Installers lose caps, so one cord must tie the cap of a fibre cleaner to its body. Count from the nozzle's axis at the body's nose: x right, y rearward.

At the body it gets a hole of 2.2 mm at x -7.2, running from y 2.6 to y 6, where it opens into a hollow. It should push in from outside and not come back out. On the cap, which sits on the nozzle's axis, there is a groove 5.7 mm across and 1.3 mm wide, centred at y -59.95, with a lip of 6.3 mm.

To come off, the cap slides 22 mm forward; then it has to hang clear of the nozzle, which is 6.5 mm thick. During use the body also moves 12 mm toward the cap. People will pull the cap off by its cord, which takes 10 N. Quantity: 200,000 a year.

A straight cord of 60 mm would not let the cap off, so the cord zigzags. It is about 125 mm long when stretched out, which leaves slack to hang the cap aside. Polypropylene bends repeatedly without cracking, and the whole tether is one moulding whose parting follows the cord's centre line. Only the eye's bore lies across the mould's opening, so it takes a side core, which draws out forward before the mould opens.

The cord is 1 mm thick, so a 10 N pull gives 13 MPa. Four small balls along it are pads for the ejector pins.

At the body a 1.7 mm stem ends in a barb with two wings. Folded they pass the 2.2 mm hole; behind the wall they open to 3.3 mm. Their core, 0.7 x 0.8 mm, is the weakest section and sees 18 MPa at 10 N, which PP carries.

At the other end is an eye of 5.8 mm bore, 0.7 mm thick and 1.2 mm wide. It stretches by about 9% over the cap's lip and then lies loose in the groove.

The model, in FreeCAD:

```python
"""Tether."""

import math

import FreeCAD as App
import Part
from FreeCAD import Vector

play = 0.1
clear = 0.3  # between pieces that only pass each other
tether_x = -7.2
nose_wall = 6
cap_rear = -58.5
groove_d = 5.7
lid_groove_d = 6
lip_w = 0.8
eye_t, eye_w = 0.7, 1.2
eye_x = -(lid_groove_d + eye_t) / 2
groove_w = eye_w + play
tether_eye_y = cap_rear - lip_w - groove_w / 2
cord_d, bend_r = 1, 2.5
stem_d, stem_length, wing_t = 1.7, 4, 0.8
tether_bends = [(tether_x, -1.5, 0), (-22, -5.5, -0.5), (-7, -15.5, -3.5), (3.5, -22.5, -3.5), (-27.5, -20, -3.5), (-2, -39.5, -3.5), (-26.5, -42.5, -3), (-9, -57, 0)]
nub_d, nubs = 1.4, (0.09, 0.44, 0.74, 0.88)  # ejector pads, by their share of the tether's length


def eye(y, d):
    bore, rim = d + play, d + play + 2 * eye_t
    base, axis = Vector(0, y - eye_w / 2, 0), Vector(0, 1, 0)
    return Part.makeCylinder(rim / 2, eye_w, base, axis).cut(
        Part.makeCylinder(bore / 2, eye_w, base, axis)
    )


def cord(path):
    start = path[0].valueAt(path[0].FirstParameter)
    profile = Part.Wire([Part.Circle(start, Vector(0, 1, 0), cord_d / 2).toShape()])
    return Part.Wire(path).makePipeShell([profile], True, False)


def tether_path():
    points = [(tether_x, nose_wall - stem_length, 0), *tether_bends, (eye_x, tether_eye_y, 0)]
    points = [Vector(*p) for p in points]
    edges = []
    start = points[0]
    for before, corner, after in zip(points, points[1:], points[2:]):
        u = (before - corner).normalize()
        v = (after - corner).normalize()
        half = u.getAngle(v) / 2
        reach = bend_r / math.tan(half)
        middle = corner + (u + v).normalize() * (bend_r / math.sin(half) - bend_r)
        bend_start, bend_end = corner + u * reach, corner + v * reach
        edges.append(Part.LineSegment(start, bend_start).toShape())
        edges.append(Part.Arc(bend_start, middle, bend_end).toShape())
        start = bend_end
    edges.append(Part.LineSegment(start, points[-1]).toShape())
    return edges


def position_at(path, share):
    left = share * sum(edge.Length for edge in path)
    for edge in path:
        if left <= edge.Length:
            break
        left -= edge.Length
    return edge.valueAt(edge.getParameterByLength(left))


path = tether_path()

# its wings fold in the nose's hole and open behind the wall
outline = [(0, -clear), (0.35, -clear), (0.35, 4), (1.05, 0), (1.65, 0), (0.9, 4.4), (0.4, 5.6), (0, 5.6)]
wing = Part.Face(
    Part.makePolygon([Vector(x, y, -wing_t / 2) for x, y in outline + outline[:1]])
).extrude(Vector(0, 0, wing_t))
wings = wing.fuse(wing.mirror(Vector(0, 0, 0), Vector(1, 0, 0))).removeSplitter()
barb = Part.makeCylinder(
    stem_d / 2, stem_length - clear, Vector(0, -stem_length, 0), Vector(0, 1, 0)
).fuse(wings)

pads = [Part.makeSphere(nub_d / 2, position_at(path, share)) for share in nubs]
tether = cord(path).multiFuse([
    eye(tether_eye_y, groove_d),
    *pads,
    barb.translated(Vector(tether_x, nose_wall, 0)),
])

result = tether
Part.show(result)
```
